- Purpose: a standing axle for the front wheel of a rubber track.
- All positions count from the wheel's middle.
- Wheel: plastic, 50 mm wide at the hub, with a 24 mm bore between two 6202 bearings (15 x 35 x 11). The bearings' inner faces lie at ±14 mm. The plastic grows with heat, so each inner ring needs 0.25 mm of float.
- Fork arms: inner faces at ±46 mm, with 9 mm holes on the axis for M8 screws. A 0.5 mm slotted shim goes in at each end after the wheel is in place.
- Spacers: one on each seat outside its bearing, 20 mm across with a 15 mm bore, from 25.25 mm to the axle's end at 45.5 mm. They leave each inner ring 0.25 mm of float on its outer side too.
- Load: 3.3 kN across the axle in normal use, 5.6 kN when a stone drives the wheel fully back. The axle doesn't turn.
- Wet soil and fertiliser.
- 80 a year.

With two 0.5 mm shims between faces 92 mm apart, the axle is 91 mm long. It then drops into the fork freely, and the shims take up the play.

It is turned from strain-hardened 303 stainless bar, since a coating would spoil the bearing fit. The seats are 14.98 mm, so the inner rings slide on. A 20 mm collar between them ends at ±13.75 mm, which gives the 0.25 mm of float and clears the wheel's 24 mm bore. Each end is tapped M8, 20 mm deep.

Load enters at the bearings, 26 mm in from the ends. Half of 3.3 kN gives 43 N m, or 43,000 / 330 = 130 MPa on the 15 mm seat. At full recoil it is about 220 MPa. Soft 303 is only sure to bear about 190 MPa before it yields, so a stone could leave an axle of it bent. The clamped ends relieve this somewhat, but I don't count on them. A thicker axle would need larger bearings, so the bar is ordered cold-drawn, with a certified yield of at least 350 MPa. That leaves a factor of 350 / 220 = 1.6.

The part in build123d (millimetres):

```python
"""Idler axle, turned from cold-drawn 303 stainless bar with a certified yield of at least 350 MPa."""

from math import radians, tan
from build123d import *

UP = Vector(0, 0, 1)
DOWN = -UP
PITCH = {3: 0.5, 4: 0.7, 5: 0.8, 6: 1, 8: 1.25, 10: 1.5, 12: 1.75}
SMALL_BEARING = (15, 35, 11)
AXLE_SHIM = 0.5
AXLE_SEAT = 14.98
AXLE_COLLAR = 20
AXLE_THREAD = 20
END_FLOAT = 0.25  # on either side of each inner ring, for the acetal's growth
IDLER_HUB_W = 50
FORK_W = 102
FORK_T = 5
BASE = (Align.CENTER, Align.CENTER, Align.MIN)
CUT = Mode.SUBTRACT


def boss(d, length, way, *spots, mode=Mode.ADD):
    """Round stubs that start at the spots and run along way."""
    with Locations(*(Plane(Vector(spot), z_dir=way) for spot in spots)):
        Cylinder(d / 2, length, align=BASE, mode=mode)


def drill(d, depth, way, *spots):
    boss(d, depth, way, *spots, mode=CUT)


def blind(d, depth, way, *spots):
    """Holes that end in the drill's point."""
    drill(d, depth, way, *spots)
    with Locations(*(Plane(Vector(spot) + way * depth, z_dir=way) for spot in spots)):
        Cone(d / 2, 0, d / 2 / tan(radians(59)), align=BASE, mode=CUT)


def tap(size, depth, way, *spots):
    """Blind tapped holes: the core drill goes four pitches deeper."""
    drill(size, depth, way, *spots)
    blind(round(size - PITCH[size] + 0.01, 1), depth + 4 * PITCH[size], way, *spots)


def spin(profile):
    """Revolves a list of (radius, z) about Z."""
    with BuildSketch(Plane.XZ) as half:
        outline(profile)
    revolve(half.sketch, Axis.Z)


def outline(points, mode=Mode.ADD):
    add(Face(Wire.make_polygon([Vector(p) for p in points])), mode=mode)


def both_ends(half):
    return half + [(r, -z) for r, z in half[::-1]]


IDLER_AXLE_L = FORK_W - 2 * (FORK_T + AXLE_SHIM)


def axle_end(length, wheel):
    shoulder = wheel / 2 - SMALL_BEARING[2] - END_FLOAT
    return [(AXLE_SEAT / 2 - 0.6, length / 2), (AXLE_SEAT / 2, length / 2 - 0.6), (AXLE_SEAT / 2, shoulder), (AXLE_COLLAR / 2, shoulder)]


length = IDLER_AXLE_L
wheel = IDLER_HUB_W
waist = None

middle = [(AXLE_COLLAR / 2, waist[1] / 2), (waist[0] / 2, waist[1] / 2)] if waist else []
with BuildPart() as part:
    spin(both_ends([(0, length / 2)] + axle_end(length, wheel) + middle))
    for way in (UP, DOWN):
        tap(8, AXLE_THREAD, way, way * (-length / 2))

result = part.part
```
